- One of eight feet, four under an electrical cabinet and four under a hydraulic power unit, both standing on a workshop floor.
- The flat steel undersides of both units, 5 mm thick, must stand 100 mm above the floor.
- Under the cabinet, each foot is centred 30 mm in from both edges of a corner and must not stand out. Under the power unit there is more room: 45 mm from the nearest edge.
- Worst load: the power unit, an estimated 490 kg, with 300 l of oil at 0.87 kg/l, 751 kg together. On an uneven floor two feet may carry it all: 751 x 9.81 / 2 = 3.7 kN each.
- The floor is wet with cutting oil, and nothing is adjusted here.
- 192 a year.

Eight equal feet need only one saw stop if they are lengths of tube. Each is 100 mm of 60 x 60 x 4 mm square tube in S235, cut square at both ends and welded under its unit.

60 mm is the widest that fits the cabinet's corners, where the centre lies 30 mm from both edges, so the foot ends flush with the sides. The same foot sits well inside the power unit's edge.

The load is light for this section. Its wall has an area of about 855 mm², so 3,700 / 855 = 4 N/mm², both in the steel and on the floor. The width serves more to hold the foot upright when a unit is pushed sideways, and to spread the load under 5 mm sheet, which a slim leg would dent.

The ends stay open. No base plate or levelling screw is needed, since neither unit has to be aligned.

The model, in build123d:

```python
"""Foot."""

from build123d import *

X, Y, Z = Vector(1, 0, 0), Vector(0, 1, 0), Vector(0, 0, 1)
HERE = Location()
CUT = Mode.SUBTRACT
TUBE_WALL = 2
CAB_Z = (100, 2070)
FOOT = 60
FOOT_WALL = 4
POST = 30


def size(span):
    return span[1] - span[0]


def about(centre, width):
    return centre - width / 2, centre + width / 2


def spot(place, *point):
    """Where a point of a placed piece lies in the machine."""
    return (place * Pos(*(point or (0, 0, 0)))).position


def heading(place, way=Z):
    return spot(place, *way) - spot(place)


def outline(plane, points):
    """A closed sketch through (u, v), or (u, v, radius) at a round corner."""
    with BuildSketch(plane) as sketch:
        Polygon(*[tuple(p)[:2] for p in points], align=None)
        for u, v, r in (p for p in points if isinstance(p, tuple) and len(p) == 3 and p[2]):
            fillet(sketch.vertices().sort_by_distance((u, v, 0))[0], r)
    return sketch.sketch


def across(axis, at):
    """The sketch plane square to an axis: (y, z) for X, (x, z) for Y, (x, y) for Z."""
    return Plane.YZ.offset(at) if axis is X else Plane.XZ.offset(-at) if axis is Y else Plane.XY.offset(at)


def prism(axis, span, points, mode=Mode.ADD, at=HERE):
    plane = Plane(at * across(axis, min(span)).location)
    extrude(outline(plane, points), abs(size(span)), dir=heading(at, axis), mode=mode)


def block(xs, ys, zs, mode=Mode.ADD, r=0, axis=Z, at=HERE):
    """A block between three pairs of sizes (one size is a width about 0); its edges along axis are rounded by r."""
    xs, ys, zs = (s if isinstance(s, tuple) else about(0, s) for s in (xs, ys, zs))
    us, vs, span = (ys, zs, xs) if axis is X else (xs, zs, ys) if axis is Y else (xs, ys, zs)
    prism(axis, span, [(us[0], vs[0], r), (us[1], vs[0], r), (us[1], vs[1], r), (us[0], vs[1], r)], mode, at)


def box_tube(length, side=POST, t=TUBE_WALL):
    block(side, side, (0, length), r=2 * t)
    block(side - 2 * t, side - 2 * t, (0, length), CUT, t)


with BuildPart() as foot:
    box_tube(CAB_Z[0], FOOT, FOOT_WALL)

result = foot.part
```
